Inside a stone screen a cardan shaft crosses the box below a deck, and stones of up to 30 mm fall about 250 mm onto it. It needs a cover that doesn't turn with it, in two equal halves that can be removed sideways with the shaft in place. The largest turning part is a flange of 156 mm diameter. The cover runs between two end flanges, 9.53 mm thick, whose outer faces are 1033.7 mm apart and whose bore is 210 mm. Everything shakes at 4.2 g. Bars and flanges for bolting the halves together are separate parts. Eighty halves a year are wanted.

Falling stone wears and dents this cover; it hardly bends it. The steel of both halves weighs about 34 kg, and at 5.2 g that puts only some 1 MPa into the closed tube over its 1 m span. I choose 6.35 mm S235 for dents and welding, and have 6 mm of rubber bonded on the outside afterwards to take the wear.

Each half is a plain half cylinder of 105 mm inner radius, matching the end flanges' bore. It leaves 27 mm round the 156 mm flange. The length is 1033.7 - 2 x 9.53 = 1014.6 mm, so the shell butts between the flanges.

The blank is a rectangle, cut and rolled to 180 degrees. With the joint exactly on the diameter, either half can leave sideways, and both are the same piece. The curved sides also shed stone.

CAD program (CadQuery, mm):

```python
"""Tube shell. Half of the tube round the cardan shaft; it is split so that the shaft comes out sideways."""

import cadquery as cq

INNER = 1500  # between the side plates
SIDE_T = 9.53
OUTER_Y = INNER / 2 + SIDE_T
WALL_AT = 15  # from the middle of the bearings in a side wall out to that wall's outer face
UNIT_Y = OUTER_Y - WALL_AT
DRUM_TO = 215
DRUM_END_T = 12.7
TUBE_ID = 210
TUBE_T = 6.35
TUBE_FLANGE_T = 9.53
TUBE_L = 2 * (UNIT_Y - DRUM_TO - DRUM_END_T - TUBE_FLANGE_T)

r_in = TUBE_ID / 2
r_out = r_in + TUBE_T

result = (
    cq.Workplane("XY")
    .moveTo(0, -r_out)
    .threePointArc((r_out, 0), (0, r_out))
    .lineTo(0, r_in)
    .threePointArc((r_in, 0), (0, -r_in))
    .close()
    .extrude(TUBE_L)
)
```
